- Carries the roll drive along a robot's forearm, from a gear hub at the elbow to a splined sleeve at the front.
- Measured from its rear end, the front end is at 622 mm.
- Gear hub: 61.52 mm bore, gripping 0 to 36. Sleeve: the same bore, gripping 592 to 622. Both are put on hot.
- Another shaft, 41 mm across, turns inside. At assembly its 47 mm end sleeve must pass right through.
- A bearing of 75 mm bore must slide over this shaft from the front.
- Torque 18 N m rated, 55 peak; about 1,950 rpm.
- It runs dry, between sealed ends.
- 800 pieces a year.

The torque is small, so room and stiffness decide the section. A tube of 62 mm with a 3 mm wall leaves a 56 mm bore, which passes the 47 mm sleeve with 4.5 mm all round. The outside stays well under the 75 mm bearing.

At peak the ends see 55 N m / 14.5 cm³, about 4 MPa, and the whole tube twists by less than 0.001 rad. Its first bending speed, with both ends taken as free to tilt, is near 26,000 rpm, so it needs no middle bearing.

It is turned from 42CrMo4, and only the last 45 mm at each end are ground, to 61.6 mm. That gives 0.08 mm interference in both hubs. The middle stays 0.2 mm prouder a side and needs no fine tolerance. A lead-in, 2 mm long and 0.25 deep, starts each end squarely in the hot hub.

The model, in build123d:

```python
"""Roll shaft, along z toward the front. Its rear end, the brief's 0, stands at z = 188, and its front end at z = 810."""

from types import SimpleNamespace as Sizes
from build123d import *

RIGHT = Rot(90, 0, 0)
UP = Rot(0, 0, 0)
SPLINE_4 = (1.5, 38)
SPLINE_5 = (1.5, 24)
SPLINE_6 = (1, 14)
SHAFT = {4: Sizes(d=62, wall=3, end=61.6, shrink=0.08, x0=188, x1=810, hub=72, grip=36, sleeve=70, press=30, spline=SPLINE_4, teeth=22),
         5: Sizes(d=41, wall=3, end=40.6, shrink=0.07, x0=143, x1=890, hub=48, grip=28, sleeve=47, press=26, spline=SPLINE_5, teeth=24),
         6: Sizes(d=18, wall=0, end=17.6, shrink=0.04, x0=122, x1=864, hub=24, grip=24, sleeve=24, press=24, spline=SPLINE_6, teeth=20)}
SHAFT_END = 45


def outline(points, plane=Plane.XY):
    """A sketch through corners (u, v) or (u, v, radius)."""
    if sum(a[0] * b[1] - a[1] * b[0] for a, b in zip(points, points[1:] + points[:1])) < 0:
        points = points[::-1]
    with BuildSketch(plane) as sketch:
        Polygon(*[p[:2] for p in points], align=None)
        for u, v, radius in (p for p in points if len(p) > 2 and p[2]):
            fillet(sketch.vertices().sort_by_distance((u, v, 0))[0], radius)
    return sketch.sketch


def broken(profile, edge):
    """The profile with a chamfer on each square outside corner."""
    sense = sum(a[0] * b[1] - a[1] * b[0] for a, b in zip(profile, profile[1:] + profile[:1]))
    points = []
    for before, here, after in zip(profile[-1:] + profile[:-1], profile, profile[1:] + profile[:1]):
        p = Vector(*here[:2])
        a, b = p - Vector(*before[:2]), Vector(*after[:2]) - p
        if edge and len(here) == 2 and p.X > 0 and a.cross(b).Z * sense > 0 and abs(a.dot(b)) < 1e-6 and min(a.length, b.length) > 3.2 * edge:
            points += [(q.X, q.Y) for q in (p - a.normalized() * edge, p + b.normalized() * edge)]
        else:
            points.append(here)
    return points


def turn(profile, at=UP, edge=0.5, mode=Mode.ADD):
    """Revolves (radius, z) corners about the z axis of at."""
    revolve(outline(broken(profile, edge), Plane(at * RIGHT)), Axis(at.position, Plane(at).z_dir), mode=mode)


def stepped(start, *steps):
    """The corners of a stepped shaft or bore: from start, each (diameter, end)."""
    return [point for (d, z1), z0 in zip(steps, [start, *(z for _, z in steps)]) for point in ((d / 2, z0), (d / 2, z1))]


def shaft(outside, inside=None, **how):
    """A turned piece from its stepped outside and its stepped bore, both toward +z."""
    profile = outside + (inside or [(0, outside[0][1]), (0, outside[-1][1])])[::-1]
    turn([p for k, p in enumerate(profile) if p != profile[k - 1]], **how)


def shaft_ends(s):
    """The two ground ends of a drive shaft, each with its lead-in."""
    r = s.end / 2
    return [(r - 0.25, s.x0), (r, s.x0 + 2), (r, s.x0 + SHAFT_END)], [(r, s.x1 - SHAFT_END), (r, s.x1 - 2), (r - 0.25, s.x1)]


n = 4

s = SHAFT[n]
with BuildPart() as tube:
    rear, front = shaft_ends(s)
    shaft(rear + stepped(s.x0 + SHAFT_END, (s.d, s.x1 - SHAFT_END)) + front, s.wall and stepped(s.x0, (s.d - 2 * s.wall, s.x1)), edge=0)

result = tube.part
```
